This shaft carries drive from a belt pulley to a mitre gear inside a robot's wrist. Distances run outward from the gears' apex.

The mitre gear has a 10 mm bore, its back is at 32 mm, and an M4 set screw holds it at 27. A lip seal for a 20 mm shaft has its lip at about 36. Two 15×24×5 ball bearings sit from 42 to 47 and from 72 to 77, with a loose spacer between their inner rings. The pulley's bore is 14 mm; it runs from 77 to 90.5 and is driven by a 5×5×10 key. An end screw, M5, presses a disc on the pulley's face.

Torque peaks at 1.8 N m, speed at 5000 rpm, both ways. There is grease on the gear side, and none may reach the belt. 400 a year.

The torque is small: even the 10 mm end sees only about 10 MPa in shear. The neighbours set the diameters, and seal wear sets the material. I turn it from C45, 73 mm long, from 17 to 90 mm.

The 20 mm seal land also stops the gear's back at 32 mm. At 5000 rpm the lip rubs at 5 m/s, so the land is induction-hardened, then ground together with the bearing journal. A 20° cone leads the lip on.

The cone ends in a shoulder at 42 mm. The end screw clamps pulley, bearing, spacer and bearing against it, so no clamping force goes through the balls. For that the 15 mm journal stops at 76.7 mm, just inside the second bearing, and the shaft ends 0.5 mm short of the pulley's face.

A flat 0.7 mm deep takes the gear's set screw, and a milled keyseat holds the key.

The model, in CadQuery:

```python
"""J6 shaft."""

import math
import cadquery as cq

LEAD_IN = 0.5
SEAL_SLOPE = math.tan(math.radians(20))

PITCH = 0.8
TAP_DRILL = 4.2
POINT = 0.3  # height of a drill's point, in diameters

MOTOR_SHAFT, MOTOR_KEY = 14, 5
KEY_OUT = 0.4  # a parallel key stands this share of its width out of its shaft
KEY_L = 10
MITRE_BORE = 10
MITRE_BACK = 32

TIGHT = 0.01  # journals are k5
SHAFT_BEARING = (15, 24, 5)
SHAFT_SEAL = (20, 30, 7)
SHAFT_BEARING_Z = (42, 72)
SEAL_CONE, JOURNAL_L = 3.2, 34.7  # the cone leads the lip onto its land, as DIN 3760 asks; the land is hardened to 55 HRC and plunge-ground

START = MITRE_BACK - 15
JOURNAL_END = SHAFT_BEARING_Z[0] + JOURNAL_L
END = JOURNAL_END + 13.3
KEY_Z = END - 1.5 - KEY_L / 2

mitre_r = (MITRE_BORE - 0.02) / 2
seal_r = SHAFT_SEAL[0] / 2
journal_r = (SHAFT_BEARING[0] + TIGHT) / 2
pulley_r = (MOTOR_SHAFT - 0.02) / 2
step = 0.3 * (journal_r - pulley_r)

# The round piece; its square outer corners are chamfered.
shaft = (
    cq.Workplane("XZ")
    .polyline([
        (0, START),
        (mitre_r - LEAD_IN, START),
        (mitre_r, START + LEAD_IN),
        (mitre_r, MITRE_BACK),
        (seal_r - LEAD_IN, MITRE_BACK),
        (seal_r, MITRE_BACK + LEAD_IN),
        (seal_r, SHAFT_BEARING_Z[0] - SEAL_CONE),
        (seal_r - SEAL_CONE * SEAL_SLOPE, SHAFT_BEARING_Z[0]),
        (journal_r, SHAFT_BEARING_Z[0]),
        (journal_r, JOURNAL_END - step),
        (journal_r - step, JOURNAL_END),
        (pulley_r, JOURNAL_END),
        (pulley_r, END - LEAD_IN),
        (pulley_r - LEAD_IN, END),
        (0, END),
    ])
    .close()
    .revolve(360, (0, 0), (0, 1))
)

# pulley screw
THREAD_D, THREAD_L = 5, 12.5
depth = THREAD_L + 3 * PITCH
pulley_screw = (
    cq.Workplane("XZ", origin=(0, 0, END))
    .polyline([
        (0, -depth - POINT * TAP_DRILL),
        (TAP_DRILL / 2, -depth),
        (TAP_DRILL / 2, -THREAD_L),
        (THREAD_D / 2, -THREAD_L),
        (THREAD_D / 2, 0),
        (0, 0),
    ])
    .close()
    .revolve(360, (0, 0), (0, 1))
)

# flat for the set screw
flat = (
    cq.Workplane("YZ", origin=(MITRE_BORE / 2 - 0.7, 0, MITRE_BACK - 5))
    .rect(24, 8)
    .extrude(3)
)

# keyseat
keyseat = (
    cq.Workplane("YZ", origin=(MOTOR_SHAFT / 2 - (1 - KEY_OUT) * MOTOR_KEY, 0, KEY_Z))
    .slot2D(KEY_L, MOTOR_KEY, 90)
    .extrude(3)
)

result = shaft.cut(pulley_screw).cut(flat).cut(keyseat)
```
